Fitters open this cover to reach the screws and wires in the side of a kitchen robot's upper arm. It closes an oval tray whose rim is two arcs, 95 and 89 mm in diameter with centres 118 mm apart, joined by tangents. From the larger arc's centre, two holes for 2.9 mm thread-forming screws lie at x = 62, y = ±30 mm. The screws come from behind, with their heads 6 mm below the rim, and each hole opens into a 6.2 mm seat, 2.1 mm deep, in the rim's plane. Ribs within 28 mm of the centreline stand 11.5 mm above the rim; beside the two holes they reach only 26.5 mm from the centreline. The outside is wiped daily, meets steam and oil, and may brush against staff. The yearly need is 1,000.

No load but hands and cloths reaches the cover, so it is a 2.2 mm ABS shell, injection moulded in white. Its sides have 1.5° of draft and follow the tray's outline.

It stands 15 mm high. The roof's inside is then 12.8 mm above the rim, 1.3 mm clear of the ribs. A 14 mm radius round the top leaves no sharp edge for staff or dirt.

Two bosses take the screws from behind, so the outside has no heads or holes to clean. They reach 2 mm below the rim into the 6.2 mm seats. Their tips are 5.8 mm across, which locates the lid with a little play. The tapered holes narrow from 2.4 to 2.1 mm and stop 2.1 mm short of the outside. A 13 mm screw gets 9 mm of thread in each boss.

The model, in OpenSCAD:

```openscad
// Upper arm lid.

$fn = 180;
eps = 0.01;

COVER_WALL = 2.2;
DRAFT = 1.5;
CROSS_Z = 118;

// The oval tray that the lid closes: x runs from the larger arc's centre to the smaller one's, z out of the tray.
span = CROSS_Z;
big = 95;
small = 89;
rim = 98;
top = 113;
spine = 54;  // across its ribs, beside the screws

bosses = [for (side = [1, -1]) [span / 2 + 3, side * (spine / 2 + 3)]];

high = top - rim;

// A drafted disc, r at z = 0, its top edge rounded; it reaches below z = 0 by skirt.
module round_end(r, h, fillet, skirt) {
    steps = 24;
    x = r - (h - fillet) * tan(DRAFT) - fillet / cos(DRAFT);
    rotate_extrude()
        polygon(concat(
            [[0, -skirt], [r + skirt * tan(DRAFT), -skirt]],
            [for (i = [0:steps])
                let (a = DRAFT + (90 - DRAFT) * i / steps)
                [x + fillet * cos(a), h - fillet + fillet * sin(a)]],
            [[0, h]]
        ));
}

// Two circles, span apart on x, and their tangents.
module dome(wall, skirt = 0) {
    hull() {
        round_end(big / 2 - wall, high - wall, 14 - wall, skirt);
        translate([span, 0, 0])
            round_end(small / 2 - wall, high - wall, 14 - wall, skirt);
    }
}

module lid() {
    difference() {
        union() {
            difference() {
                dome(0);
                dome(COVER_WALL, eps);
            }
            for (p = bosses)
                translate([p[0], p[1], -2])
                    cylinder(r1 = 2.9, r2 = 3.06, h = high + 0.5);
        }
        for (p = bosses)
            translate([p[0], p[1], -2 - eps])
                cylinder(r1 = 1.2, r2 = 1.05, h = high - 0.1 + eps);  // for a thread-forming screw 2.9
    }
}

lid();
```
